Job: clamp the outer ring of a servo motor's front bearing and close the housing round the shaft. All heights are from the bearing's front face, positive toward the output.

- Bearing 6206: 62 mm outside. Press only on its outer ring; the inner ring turns and measures 40.3 mm across.
- A circlip on the shaft turns in front of the bearing, up to 1.5 mm high and 40 mm across.
- Bracket: 90 mm recess with its floor at 3 mm and its rim at 11 mm, which the cover may not pass. A 62 x 2 O-ring lies in a groove whose floor is at 1.65 mm.
- Four M4 threads in the recess's floor, on a 76.5 mm circle at 45°.
- Shaft 30 mm; an optional 30 x 45 x 5 oil seal must fit.
- Outward force: 630 N, including preload. The ring must stay clamped over all tolerances.
- 20,000 a year.

The clamp must reach the bearing before the rim reaches the bracket. The spigot is therefore 3.25 mm long against a 3 mm step, and the rim stands 0.25 mm clear. The O-ring then has 1.6 mm of height, a 20 % squeeze. The cost is that the screws must be tightened evenly and lightly: 1.5 N m gives roughly 1.9 kN each, well above 630 N in total.

At 20,000 a year a pressure die in A380 forms nearly everything. Only the back, the 61.96 mm spigot, the seal's seat and the shaft's hole are turned, and the screw holes drilled.

A 55 mm hollow behind clears the circlip and keeps the spigot on the outer ring. In front, a 45 mm seat 5 mm deep takes the oil seal. Eight pockets thin the rim to 3 mm between ribs. Four open notches lower the M4 heads below the face, which stays as cast and tumbled.

CAD program (CadQuery, mm):

```python
"""Bearing cover.

z = 0 is the back of the rim, 3.25 mm in front of the bearing's front face; +z points toward the output.
Only FRONT_BEARING_Z, COVER_SEAT_Z and COVER_Z are counted from the motor's flange face, 8 mm in front of the bearing's.
"""

import math
import cadquery as cq

FLANGE = 130
STOCK = 0.6
CORE_DRAFT = 3
CAST_R = 1
LEAD_IN, SLIP = 0.5, 0.04
CLEAR = {2.5: 2.9, 3: 3.4, 4: 4.5, 5: 5.5}
MOUTH = 0.3
FRONT_BEARING = (30, 62, 16, 40.3)
FRONT_BEARING_Z = -8
COVER_D = 89
COVER_T = 7.5
COVER_SEAT_Z = -5
COVER_NIP = 0.25  # the spigot clamps the outer ring, and the rim stands off by this; by 0.07 to 0.31 over the ring's and the seats' tolerances
COVER_Z = COVER_SEAT_Z + COVER_NIP
COVER_PCD, COVER_NOTCH_W, COVER_NOTCH_Z = 76.5, 10.5, 3
POCKET_R, POCKET_RIB, POCKET_ANGLE, POCKET_DEPTH, POCKET_DRAFT = (25.5, 41), 3.5, 30, 4.5, 12
SEAL_SEAT_D, SEAL_SEAT_Z, COVER_HOLE_D = 45, 2.5, 31  # takes an optional 30 x 45 x 5 oil seal
COVER_BACK_D, COVER_BACK_Z = 55, 0.5  # room for the circlip


def slope(angle):
    return math.tan(math.radians(angle))


def facing_back(z):
    return cq.Workplane(cq.Plane(origin=(0, 0, z), xDir=(1, 0, 0), normal=(0, 0, -1)))


def turned(points):
    """A closed outline of (radius, z) or (radius, z, corner radius), revolved."""
    outline = cq.Sketch().polygon([p[:2] for p in [*points, points[0]]])
    for r, z, radius in (p for p in points if len(p) > 2):
        outline = outline.vertices(cq.NearestToPointSelector((r, z, 0))).fillet(radius).reset()
    return cq.Workplane("XZ").placeSketch(outline).revolve(360, (0, 0, 0), (0, 1, 0))


def outside_of(contour, clear):
    """What the lathe takes off round a contour that starts on the end face and runs back and outward."""
    (r0, z0), (_, z1) = contour[0][:2], contour[-1][:2]
    past = z0 + math.copysign(clear, z0 - z1)
    return turned([(r0, past), *contour, (FLANGE, z1), (FLANGE, past)])


def inside_of(contour, clear):
    """What the lathe takes out of a bore whose contour starts at the mouth."""
    (r0, z0), (_, z1) = contour[0][:2], contour[-1][:2]
    past = z0 + math.copysign(clear, z0 - z1)
    return turned([(0, past), (r0, past), *contour, (0, z1)])


def drafted(d, tip, root, draft=CORE_DRAFT, radius=0, blend=0):
    """A cast boss or core pin: diameter d at z = tip, growing toward z = root, with a radius at the tip and a blend into the face at its root."""
    wide, sunk = d / 2 + abs(root - tip) * slope(draft), root + math.copysign(0.2, root - tip)
    foot = [(wide, root, blend), (wide + blend, root), (wide + blend, sunk), (0, sunk)] if blend else [(wide, root), (0, root)]
    return turned([(0, tip), (d / 2, tip, radius) if radius else (d / 2, tip), *foot])


def cored(outline, depth, draft=CORE_DRAFT, radius=CAST_R):
    """The die steel that forms a pocket: it narrows from its outline and has a rounded floor."""
    return outline.extrude(depth, taper=draft).faces("<Z").edges().fillet(radius)


COVER_SPIGOT_Z = FRONT_BEARING_Z - COVER_Z
COVER_SPIGOT_D = FRONT_BEARING[1] - SLIP
COVER_BACK = [(COVER_BACK_D / 2 - 2, COVER_SPIGOT_Z), (COVER_SPIGOT_D / 2 - MOUTH, COVER_SPIGOT_Z), (COVER_SPIGOT_D / 2, COVER_SPIGOT_Z + LEAD_IN), (COVER_SPIGOT_D / 2, 0), (COVER_D / 2 + 2, 0)]
COVER_BORES = [(SEAL_SEAT_D / 2 + MOUTH, COVER_T), (SEAL_SEAT_D / 2, COVER_T - LEAD_IN), (SEAL_SEAT_D / 2, SEAL_SEAT_Z, 0.4), (COVER_HOLE_D / 2, SEAL_SEAT_Z), (COVER_HOLE_D / 2, COVER_BACK_Z - 1)]


def pocket_outline():
    """One of eight pockets, in pairs between the screws."""
    return (
        cq.Sketch()
        .circle(POCKET_R[1])
        .circle(POCKET_R[0], mode="s")
        .polygon([(0, 0), (COVER_D, 0), (COVER_D, COVER_D * slope(POCKET_ANGLE)), (0, 0)], mode="i")
        .rect(2 * COVER_D, POCKET_RIB, mode="s")
        .vertices()
        .fillet(2.5)
        .reset()
    )


def cast_bearing_cover():
    """As it leaves the die, which parts at the back of the rim."""
    casting = (
        drafted(COVER_D - 2 * COVER_T * slope(2), COVER_T, -STOCK, 2, radius=0.6)
        .union(drafted(FRONT_BEARING[1] + 2 * STOCK, COVER_SPIGOT_Z - STOCK, -STOCK, blend=CAST_R))
        .cut(drafted(COVER_BACK_D - 0.4, COVER_BACK_Z, COVER_SPIGOT_Z - 1, 5, radius=CAST_R))
        .cut(drafted(SEAL_SEAT_D - 3 * STOCK, SEAL_SEAT_Z + STOCK, COVER_T + 1, radius=CAST_R))
        .cut(drafted(COVER_HOLE_D - 2 * STOCK, COVER_BACK_Z, COVER_T, 5))
    )
    pocket = cored(facing_back(COVER_T).placeSketch(pocket_outline()), POCKET_DEPTH, POCKET_DRAFT)
    pockets = pocket.mirror("XZ", union=True)
    notch = cored(
        facing_back(COVER_T)
        .center(COVER_PCD / 2 + COVER_NOTCH_W / 2, 0)
        .slot2D(2 * COVER_NOTCH_W, COVER_NOTCH_W),
        COVER_T - COVER_NOTCH_Z,
        6,
        radius=0.8,
    )
    for angle in (0, 90, 180, 270):
        casting = casting.cut(pockets.rotate((0, 0, 0), (0, 0, 1), angle))
        casting = casting.cut(notch.rotate((0, 0, 0), (0, 0, 1), angle + 45))
    return casting


screw_holes = (
    cq.Workplane("XY")
    .polarArray(COVER_PCD / 2, 45, 360, 4)
    .circle(CLEAR[4] / 2)
    .extrude(COVER_T, both=True)
)

cover = (
    cast_bearing_cover()
    .cut(outside_of(COVER_BACK, 2))
    .cut(inside_of(COVER_BORES, 1))
    .cut(screw_holes)
)

result = cover
```
